Pilots bolt an action camera to the top deck of a racing quadcopter, just behind its nose. This part joins the two and should damp vibration. Datum: the deck's upper face, on the craft's centre line, y to the rear from the rotors' centre, in mm.

- Deck screws: M3 at (±14.3, -63.3) and (±12.5, -28.3), driven from above.
- Camera foot: two 3 mm fingers centred at x = ±3.15, rounded to a 7.5 mm radius about an M5 thumb screw that runs along x. The screw comes with the camera; its nut does not.
- Camera: 150 g, centre of mass about 30 mm above the thumb screw, in 10 g turns (15 N).
- The battery's pad begins at y = -12.5.
- It must survive crashes.
- Volume: 5,000 a year.

TPU damps vibration and bends in a crash where a rigid mount would snap. At 5,000 a year it is injection moulded.

Three prongs take the two fingers: 3.1 mm in the middle, 4.5 mm outside, with 3.2 mm gaps at the root. The thumb screw's axis lies 10 mm up, so the 7.5 mm fingers clear the 2 mm floor by 0.5 mm. The prongs flare to 22 mm at their foot. The camera's 15 N acts 38 mm above the floor and bends them there, fore and aft, with 15 x 38 / 1,003 = 0.6 MPa. How far the camera sways is to be tested.

An M5 thin nut is pressed into a hexagon in the left prong, 0.25 mm undersize, so it stays when the camera is off. This pocket and the 5.2 mm cross hole need a slide in the mould. Most of the other walls are drafted for a vertical opening. Thicker hips brace the outer prongs.

CAD program (CadQuery, mm):

```python
"""Action mount."""

import math
import cadquery as cq

M3_CLEAR = 3.2
DRAFT = 1
SQUEEZE = 0.25  # of a TPU grip, across
POST_X = 12.5
POST_Y = 28.3
CAGE_SCREW_X = 14.3
CAGE_HEAD_Y = -63.3
BROW_HALF = [(6.7, -61.3, 2), (10, -67, 2), (17.5, -67, 3)]
MOUNT_T, PRONG_Y, PRONG_Z, PRONG_R, PRONG_HOLE = 2, -38.5, 10, 7.5, 5.2
PRONG_GAP, MID_PRONG_T, SIDE_PRONG_T = 3.2, 3.1, 4.5  # at the root
SIDE_PRONG_X = (MID_PRONG_T + SIDE_PRONG_T) / 2 + PRONG_GAP
PRONGS = [(-SIDE_PRONG_X, SIDE_PRONG_T), (0, MID_PRONG_T), (SIDE_PRONG_X, SIDE_PRONG_T)]
PRONG_FOOT = (-53, -30.7)
MOUNT_NUT_AF, MOUNT_NUT_H, THUMB_SEAT_D = 8, 2.5, 12  # ISO 4035 M5, sunk in the left prong
MOUNT_NUT_X = SIDE_PRONG_X + SIDE_PRONG_T / 2 - MOUNT_NUT_H
MOUNT_EAR, MOUNT_EAR_T, MOUNT_RECESS = [(SIDE_PRONG_X, -44), (18, -31.5), (18, -20), (SIDE_PRONG_X, -20)], 3.2, 6.1
MOUNT_HALF = [*BROW_HALF, (17.5, -52, 4), (14, -43, 3), (16.7, -35, 4), (16.7, -23.5, 1.5), (8, -23.5, 2), (6.5, -28, 2)]
HIP_LOW = [(13.5, -59), (16.5, -52.5), (13.2, -43), (13.2, -35), (12.865, -34.74476), (9, -31.8)]
HIP_HIGH, HIP_H = [(8.6, -49), (9, -46), (9, -37.7151), (9, -37), (8.6, -35)], 4.5


def tan(degrees):
    return math.tan(math.radians(degrees))


def both_sides(half):
    """A half outline and its mirror image."""
    return [*half, *((-x, *rest) for x, *rest in reversed(half) if x)]


def pair(x, y):
    return [(x, y), (-x, y)]


def outline(corners):
    """A sketch of straight edges and corner radii."""
    sketch = cq.Sketch().polygon([c[:2] for c in [*corners, corners[0]]])
    for x, y, radius in corners:
        corner = cq.selectors.NearestToPointSelector((x, y, 0))
        sketch = sketch.vertices(corner).fillet(radius).reset()
    return sketch


def drafted(sketch, height, angle=DRAFT):
    """A level sketch extruded upward, its walls leaning in."""
    return cq.Workplane("XY").placeSketch(sketch).extrude(height, taper=angle)


MOUNT_SCREWS = pair(CAGE_SCREW_X, CAGE_HEAD_Y) + pair(POST_X, -POST_Y)
THUMB_SCREW = cq.Plane(origin=(MOUNT_NUT_X, PRONG_Y, PRONG_Z), xDir=(0, 1, 0), normal=(1, 0, 0))


def thumb_bore(diameter):
    return cq.Workplane(THUMB_SCREW).circle(diameter / 2).extrude(40, both=True)


def nut_pocket():
    across_corners = (MOUNT_NUT_AF - SQUEEZE) / math.cos(math.pi / 6)
    return cq.Workplane(THUMB_SCREW).polygon(6, across_corners).extrude(MOUNT_NUT_H)


def prong_side():
    """The prongs' outline in y and z: a round head on a flaring foot."""

    def head(degrees):
        a = math.radians(degrees)
        return PRONG_Y + PRONG_R * math.cos(a), PRONG_Z + PRONG_R * math.sin(a)

    return (
        cq.Workplane("YZ")
        .moveTo(*head(3))
        .threePointArc(head(73), head(143))
        .lineTo(PRONG_FOOT[0], MOUNT_T)
        .lineTo(PRONG_FOOT[1], MOUNT_T)
        .close()
    )


def make_prongs():
    height = PRONG_Z + PRONG_R + 1
    lean = (height - MOUNT_T) * tan(DRAFT / 2)
    blades = cq.Workplane("XZ")
    for x, t in PRONGS:
        blades = blades.polyline(
            [(x - t / 2, MOUNT_T), (x + t / 2, MOUNT_T), (x + t / 2 - lean, height), (x - t / 2 + lean, height)]
        ).close()
    return prong_side().extrude(12, both=True).intersect(blades.extrude(70))


def hip_section(hip):
    """A hip's corners, closed inside the side prong."""
    inner = SIDE_PRONG_X
    return [(inner, hip[0][1]), *hip, (inner, hip[-1][1])]


def make_hips():
    ear = drafted(outline(both_sides(MOUNT_HALF)), MOUNT_EAR_T).intersect(
        cq.Workplane("XY").polyline(MOUNT_EAR).close().extrude(MOUNT_EAR_T)
    )
    hip = (
        cq.Workplane("XY", origin=(0, 0, MOUNT_T))
        .polyline(hip_section(HIP_LOW))
        .close()
        .workplane(offset=HIP_H)
        .polyline(hip_section(HIP_HIGH))
        .close()
        .loft(ruled=True)
    )
    recess = cq.Workplane("XY", origin=(POST_X, -POST_Y, MOUNT_T)).circle(MOUNT_RECESS / 2).extrude(HIP_H)
    return ear.union(hip).cut(thumb_bore(THUMB_SEAT_D)).cut(recess).mirror("YZ", union=True)


def make_action_mount():
    screws = cq.Workplane("XY").pushPoints(MOUNT_SCREWS).circle(M3_CLEAR / 2).extrude(40, both=True)
    return (
        drafted(outline(both_sides(MOUNT_HALF)), MOUNT_T)
        .union(make_prongs())
        .union(make_hips())
        .cut(screws)
        .cut(thumb_bore(PRONG_HOLE))
        .cut(nut_pocket())
    )


result = make_action_mount()
```
